Pairs of these rods link a ball nut to the crank of an exoskeleton's hip or knee joint. Each runs on two 12 mm pins, 56 mm apart, in bushes 14 mm outside and 5 mm long; the pins leave 5.4 mm between the crank's side and their heads. One rod carries 1.9 kN, pushing and pulling in turn, and rocks on its pins at every stride, inside a closed, greased housing. The yearly need is 400.

With 400 a year and one thickness throughout, a laser-cut plate is the simplest rod. I use 5 mm stainless 304: it leaves 0.4 mm of side play on the pins and needs no coating that could wear off beside them.

The eyes are 20 mm across and reamed to 14 mm for the pressed bushes, with a small lead-in. The ring beside the bush is the weakest section: 1,900 / (2 x 3 x 5) = 63 MPa. The bar between the eyes is 10 mm wide, which gives 38 MPa, and it is too short to buckle at this load. Fillets of 8 mm lead from bar to eye, because the load reverses and a sharp corner there would start a crack. The bush itself bears 1,900 / (12 x 5) = 32 MPa.

The part in CadQuery (millimetres):

```python
"""Connecting rod."""

import cadquery as cq

ROD = 56
ROD_T = 5
EYE_R = 10
ROD_BUSH = 14
LEAD_IN = 0.3

eyes = [(0, 0), (ROD, 0)]

rod = (
    cq.Workplane("XY")
    .center(ROD / 2, 0)
    .rect(ROD, 10)
    .extrude(ROD_T)
    .union(cq.Workplane("XY").pushPoints(eyes).circle(EYE_R).extrude(ROD_T))
)
rod = rod.edges("|Z").filter(lambda e: abs(e.Center().y) > 1).fillet(8)

# A hole with a 90 degree chamfer at its mouth.
rod = (
    rod.faces(">Z")
    .workplane(origin=(0, 0, ROD_T))
    .pushPoints(eyes)
    .cskHole(ROD_BUSH, ROD_BUSH + 2 * LEAD_IN, 90)
)

result = rod
```
